A small roller holds back the charged closing springs of a breaker by resting on a prop. I need the pin that fixes this roller to its arm.

Measure from the arm's face on the roller's side. The arm is 8 mm thick, with a reamed 8 mm hole right through. The roller is 16 mm in diameter and 12.4 mm long, with an 8.1 mm bore, and must turn freely as the prop is pulled from under it. The prop supports the roller's rim from below. It starts 6.8 mm from the arm and extends to 14.8 mm, so it reaches past the roller's end. A fixed steel plate stands at 15 mm, and the arm sweeps past it once per operation.

The load is 122 N, held for as long as the breaker waits to be closed. The pivot is greased. Quantity: 1,000 a year, one in each breaker.

The roller leaves only 15 - 12.4 = 2.6 mm to the fixed plate, so I keep the roller on with a thin head instead of a clip. The head is 1.3 mm thick and ends 14.4 mm from the arm, 0.6 mm short of the plate. Its diameter is 12 mm, 2 mm inside the roller's rim all round, because the prop reaches in underneath it.

The shank has one ground diameter, 8.03 mm, for both jobs. It is 0.03 mm tight in the arm and 0.07 mm loose in the roller. Between arm and head the roller has 0.7 mm to spare, but the edge of its bore meets the 0.6 mm radius under the head first. That leaves 0.3 mm of end play with the roller centred on the shank, and 0.1 mm with the load pressing it to one side, so it still turns freely.

The load acts about 9.7 mm from the arm: 122 x 9.7 / 51 mm³ = 23 MPa of bending. Strength is therefore no problem. The pin is hardened 42CrMo4 because the roller turns on it under load at every closing. It is turned from bar, with a 0.6 mm radius under the head so that hardening doesn't start a crack there.

The model, in OpenSCAD:

```openscad
// Roller pin.

$fn = 96;

PLAY = 0.2;
TIGHT = 0.03;
RATCHET_T = 8;
PROP_ROLLER_LONG = 12.4;

grip = PROP_ROLLER_LONG + PLAY + 0.5;
end = grip + 1.3;
pin_r = (8 + TIGHT) / 2;
head_r = 12 / 2;
lead = 0.4;
root_r = 0.6;

// The root of a hardened pin's shoulder, as a concave arc from the shank to the head.
function round_shoulder(r, z, fillet_r, steps = 24) = [
    for (k = [0 : steps])
        let (a = 180 - 90 * k / steps)
        [r + fillet_r + fillet_r * cos(a), z - fillet_r + fillet_r * sin(a)]
];

rotate_extrude()
    polygon(concat(
        [
            [0, -RATCHET_T],
            [pin_r - lead, -RATCHET_T],
            [pin_r, -RATCHET_T + lead]
        ],
        round_shoulder(pin_r, grip, root_r),
        [
            [head_r, grip],
            [head_r, end - lead],
            [head_r - lead, end],
            [0, end]
        ]
    ));
```
